Six hundred tyres a year for the driven wheels of an indoor transport robot. Each goes on an aluminium rim of 96 mm diameter and 35 mm width, with two grooves 6 mm wide and 1.5 mm deep, centred 7 mm either side of the wheel's mid-plane.

The axle must ride 75 mm above the floor. A sheet guard passes 87 mm above the axle, and the suspension lifts the wheel 8 mm towards it. The suspension arm stands 20 mm inboard of the mid-plane.

A tyre normally carries about 70 N and now and then 250 N, with up to 7 N m of torque. It needs grip on dry concrete and thin carpet, should soften small joints in the floor, and must never go flat. The customer changes wheel and tyre as one.

A tyre that cannot go flat has to be solid, and solid rubber 27 mm thick is stiff under only 70 N. So holes right through the tyre make it softer: fourteen of 16 mm on a 120 mm circle, with 6 mm and 5 mm ones between them. They take out about a third of the section. Six millimetres of rubber remain outside them for the tread.

Natural rubber gives the grip. It is compression-moulded onto the finished rim and bonded there, which suits a wheel that is replaced whole. The rubber fills both grooves and is keyed against sideways loads. The bond itself has little to do: 7 N m over a 96 × 35 mm rim is 0.014 MPa of shear.

The tyre is 150 mm across and as wide as the rim, 2.5 mm clear of the arm and, fully lifted, 4 mm clear of the guard. Its shoulders have a 5 mm radius.

CAD program (CadQuery, mm):

```python
"""Tyre. Solid, springy by its rings of holes, and bonded in its mould to the hub's blasted and primed rim."""

import math
import cadquery as cq

SIDES = (-1, 1)


def ring_of(d, count, start=0):
    return [(d / 2 * math.cos(a), d / 2 * math.sin(a)) for a in (math.radians(start + 360 * k / count) for k in range(count))]


WHEEL_D = 150
WHEEL_W = 35
HUB_D = 96
HUB_CHAMFER = 0.5
HUB_GROOVES, HUB_GROOVE_W, HUB_GROOVE_D = [7 * s for s in SIDES], 6, 93  # they key the tyre

TYRE_HOLES = [(ring_of(120, 14, 8), 16), (ring_of(132, 14, 8 + 180 / 14), 6), (ring_of(108, 14, 8 + 180 / 14), 5)]
TYRE_SHOULDER = 5

grooves = (
    cq.Workplane("XZ")
    .pushPoints([(HUB_D / 2, z) for z in HUB_GROOVES])
    .rect(HUB_D - HUB_GROOVE_D, HUB_GROOVE_W)
    .revolve(360, (0, 0, 0), (0, 1, 0))
)
hub = (
    cq.Workplane("XY")
    .circle(HUB_D / 2)
    .extrude(WHEEL_W / 2, both=True)
    .edges("%CIRCLE")
    .chamfer(HUB_CHAMFER)
    .cut(grooves)
)

tyre = (
    cq.Workplane("XY")
    .circle(WHEEL_D / 2)
    .extrude(WHEEL_W / 2, both=True)
    .edges("%CIRCLE")
    .fillet(TYRE_SHOULDER)
    .cut(hub)
)
for places, d in TYRE_HOLES:
    tyre = tyre.cut(cq.Workplane("XY").pushPoints(places).circle(d / 2).extrude(WHEEL_W / 2, both=True))

result = tyre
```
